Datum: y from the aircraft's centreline, x aft from the wing's root leading edge, heights from the chord plane.

- Job: closes the right wing's outer end and carries a light and a landing skid.
- Wing: its 0.9 mm skins end at y = 1870, where the inner-face section runs from x = 145 to 311 and is 15 % thick. The tip ends at y = 1940, from x = 174 to 309.
- A tubular spar, 16 mm across, comes through at x = 195, height 2.2, and ends at y = 1908.
- Skid: bonded underneath, centred on y = 1900, with its foot from x = 212 to 280. It pushes up with 120 N in a landing.
- Light: bonded to the end face; its 2.5 mm lead leaves the spar and passes the face at x = 216, height 1.5.
- Sun, rain, knocks. 20 a year.

The skid's 120 N has to reach the spar without resting on a thin shell. That calls for a hollow cap with a solid place inside, which sintered PA12 gives in one piece and without a tool. It is painted afterwards.

A spigot with 1.2 mm walls reaches 12 mm into the wing and is bonded to both skins. Outside, the cap is flush with them, and its wall there is 2.3 mm. The end face is 2.5 mm thick, with a 7 mm hole for the lead.

Over the skid stands a 16 mm thick rib, from y = 1892 to 1908, with a 16.2 mm bore for the spar's end. The spar bears there with 120 / (16 x 16) = 0.5 MPa, so the skid's load goes into it. The skid's foot lies up to 280 - 195 = 85 mm behind the spar, and twists the cap with up to 120 x 0.085 = 10 N m; the spigot's bond passes that to the skins with less than 0.2 MPa. The rib ends at x = 255, 25 mm short of the foot's rear end. From there the skid, also of PA12, 12 mm thick and 14 mm deep, carries the load forward to the rib with 120 x 25 / (12 x 14 x 14 / 6) = 8 MPa, which it bears easily. The spar's end stays open for the lead.

The cap is open toward the wing, which lets the powder out.

The model, in CadQuery:

```python
"""Right wing tip, drawn as the left one and mirrored, so that it lies at negative y.
x points forward here, with the wing's root leading edge at 1054: the brief's x is 1054 less this one. z is the height from the chord plane."""

import math
import cadquery as cq

GLUE = 0.1
WING = [(94, 1054), (820, 1054), (1615, 1017), (1940, 880)]
WING_EDGE = ((94, 720), (820, 720), (1940, 745))  # trailing edge
FOIL = [(0, 0, 0), (0.004, 1.4, 1.2), (0.0125, 2.6, 2.05), (0.025, 3.7, 2.85), (0.05, 5.05, 3.8), (0.1, 6.8, 4.85), (0.2, 8.65, 5.55),
        (0.3, 9.3, 5.55), (0.4, 9.1, 5.2), (0.5, 8.2, 4.6), (0.6, 6.7, 3.8)]
TIP = WING[-1][0]
SKIN = 0.9
SKIN_END = 1870
TIP_SPAR_AT = (859, 2.2)
TIP_SPAR_Y = (1440, 1908)
TIP_SPAR_D = 16
TIP_SKID_Y = 1900
TIP_WAY = (838, 1.5)


def between(rows, at):
    """The second value of the rows at the first, on straight lines."""
    (a, p), (b, q) = next(((r, s) for r, s in zip(rows, rows[1:]) if at <= s[0]), rows[-2:])
    return p + (q - p) * (at - a) / (b - a)


def slab(xs, ys, zs):
    """A block between two values on each axis."""
    size = [abs(b - a) for a, b in (xs, ys, zs)]
    return cq.Workplane("XY", origin=(min(xs), min(ys), min(zs))).box(*size, centered=False)


def chord(y):
    """Leading and trailing edge of the wing's inner face."""
    return between(WING, y), between(WING_EDGE, y)


def foil_side(y, up, out):
    """One side of the section at y, grown by out: the curved part's points and its two end tangents, then the trailing edge."""
    nose, tail = chord(y)
    size, column = nose - tail, 1 if up > 0 else 2
    slope = FOIL[-1][column] / 100 / (1 - FOIL[-1][0])
    base = [cq.Vector(nose - r[0] * size, up * r[column] * size / 100) for r in FOIL]
    ways = [cq.Vector(0, up),
            *((b - a).normalized() + (c - b).normalized() for a, b, c in zip(base, base[1:], base[2:])),
            cq.Vector(-1, -up * slope).normalized()]
    points = [p + cq.Vector(w.y, -w.x).normalized() * (up * out) for p, w in zip(base, ways)]
    lift = out * math.hypot(1, slope)
    end = tail - out if out >= 0 else tail + (0.2 - lift) / slope
    return points, [ways[0], ways[-1]], (end, up * ((end - tail) * slope + lift))


def foil(y, out):
    """The closed section at y, from the nose over the top and back along the bottom."""
    top, top_ways, top_tail = foil_side(y, 1, out)
    bottom, bottom_ways, bottom_tail = foil_side(y, -1, out)
    return (
        cq.Workplane("XZ", origin=(0, y, 0))
        .spline([(p.x, p.y) for p in top], tangents=[(t.x, t.y) for t in top_ways], scale=False)
        .lineTo(*top_tail)
        .lineTo(*bottom_tail)
        .lineTo(bottom[-1].x, bottom[-1].y)
        .spline([(p.x, p.y) for p in reversed(bottom)], tangents=[(-t.x, -t.y) for t in reversed(bottom_ways)], scale=False)
        .wire()
        .val()
    )


def wing(out, start, end):
    """The left wing between two stations, grown by out from the skin's inner face."""
    stations = [start, *(y for y, _ in WING[1:-1] if start < y < end), end]
    return cq.Workplane(obj=cq.Solid.makeLoft([foil(y, out) for y in stations], True))


def make_left_wing_tip():
    spigot = wing(-2 * GLUE, SKIN_END - 12, SKIN_END + 1).intersect(
        slab((chord(SKIN_END)[1] + 8, WING[0][1]), (0, TIP), (-50, 50))  # its tail is cut blunt
    )
    cap = wing(SKIN, SKIN_END + GLUE, TIP).union(spigot)
    cap = cap.cut(wing(-1.4, SKIN_END - 13, TIP - 2.5))

    (x, z), socket = TIP_SPAR_AT, (TIP_SKID_Y - 8, TIP_SPAR_Y[1])
    cap = cap.union(wing(-0.7, *socket).intersect(slab((x - 60, x + 14), socket, (-50, 50))))  # a rib over the skid
    spar = (
        cq.Workplane("XZ", origin=(x, SKIN_END, z))
        .circle(TIP_SPAR_D / 2 + GLUE)
        .extrude(SKIN_END - TIP_SPAR_Y[1])
    )
    way = cq.Workplane("XZ", origin=(TIP_WAY[0], TIP, TIP_WAY[1])).circle(3.5).extrude(5)
    return cap.cut(spar).cut(way)


result = make_left_wing_tip().mirror("XZ")
```
